The back of a painting machine's cabinet needs a cover that one person can lift off for service, so it may weigh 5 kg at most. Positions are from the machine's middle and from the floor, in mm. It lies on two horizontal steel tubes, 40 high, centred at heights 110 and 604, and on posts whose outer faces are 1230 to each side. The table's underside is at 624 over the middle. From 868 outward, raised table borders reach height 640, and their open rear ends must be closed. Nothing may hang below 90. Behind the right end stand the pump, paint filter and regulator, 1120 to 1240 from the middle and from 120 behind the posts. On both sides levelling screws, 1180 from the middle, stand up to height 120, the nearest 50 behind the posts. Paint mist settles on the outer face, and nobody leans on it. The yearly need is 200.

A flat sheet is enough, since the tubes and posts back it. The area is about 1.32 m². In 1 mm steel it would weigh 10 kg, twice the limit; in 1 mm 5052 aluminium it weighs 3.5.

The outline is 2460 wide and begins at height 92. At the ends it rises to 640 and closes the borders. Between 866 on either side it stops at 622, 2 under the table, so the table stays in place when it comes off. It can't be drawn straight back, as the paint units stand behind its right end. Its left end is first lifted by 40, to clear the levelling screws, and swung back by 800. That brings the right end in to about 1100, and then it passes the paint units. The corners have 3 mm radii, because the sheet is carried by hand.

Twelve 5 mm holes lie in two rows on the tubes' centre lines, 420 apart, for 4.2 sheet screws straight into the tube walls. That spacing holds the edges down on the tubes. It doesn't stiffen the free field between them, which is 454 high and may drum; a self-adhesive damping pad on the inner face quiets it. It is laser cut, deburred and powder coated, with no folds.

CAD program (build123d, mm):

```python
"""Rear panel. Its ends close the table's raised borders, and its middle ends under the table top.
z runs from 90 above the floor, and the face on y = 0 lies on the tubes."""

from build123d import *

X, Y, Z = Vector(1, 0, 0), Vector(0, 1, 0), Vector(0, 0, 1)
PASS = 5
FOOT_H = 90
TUBE = 40
FRAME_TOP = 624
POST_X = 1180
POST_W = 100
POST_OUT = POST_X + POST_W / 2
TOP_T = 1
WING_RISE = 15
WING_X = 868
TABLE_Z = FRAME_TOP + TOP_T
REAR_T = 1
REAR_SCREWS = (-1050, -630, -210, 210, 630, 1050)


def boss(d, length, points, along=Z, mode=Mode.ADD):
    """Round bosses that start at the points."""
    with Locations(*(facing(p, along) for p in points)):
        Cylinder(d / 2, length, align=(Align.CENTER, Align.CENTER, Align.MIN), mode=mode)


def holes(d, depth, points, along=Z):
    boss(d, depth, points, along, Mode.SUBTRACT)


def facing(point, z, x=None):
    """A place at the point whose z axis lies along z."""
    return Plane(point, x or (Y if abs(z.X) > 0.9 else X), z).location


def outline(plane, *points):
    """A polygon; a third number rounds that corner."""
    with BuildSketch(plane) as sketch:
        Polygon(*(p[:2] for p in points), align=None)
        for p in points:
            if len(p) > 2:
                fillet(sketch.vertices().sort_by_distance((*p[:2], 0))[0], p[2])
    return sketch.sketch


def both_halves(*points):
    """A polygon from its right half."""
    return [*points, *((-p[0], *p[1:]) for p in points[::-1])]


RAIL_Z = (FOOT_H + TUBE / 2, FRAME_TOP - TUBE / 2)

height, middle = TABLE_Z + WING_RISE - FOOT_H, FRAME_TOP - FOOT_H - 2
with BuildPart() as panel:
    extrude(outline(Plane.XZ, *both_halves((POST_OUT, 2, 3), (POST_OUT, height, 3), (WING_X - 2, height, 3), (WING_X - 2, middle, 3))), REAR_T, Y)
    holes(PASS, REAR_T, [(x, 0, z - FOOT_H) for x in REAR_SCREWS for z in RAIL_Z], Y)

result = panel.part
```
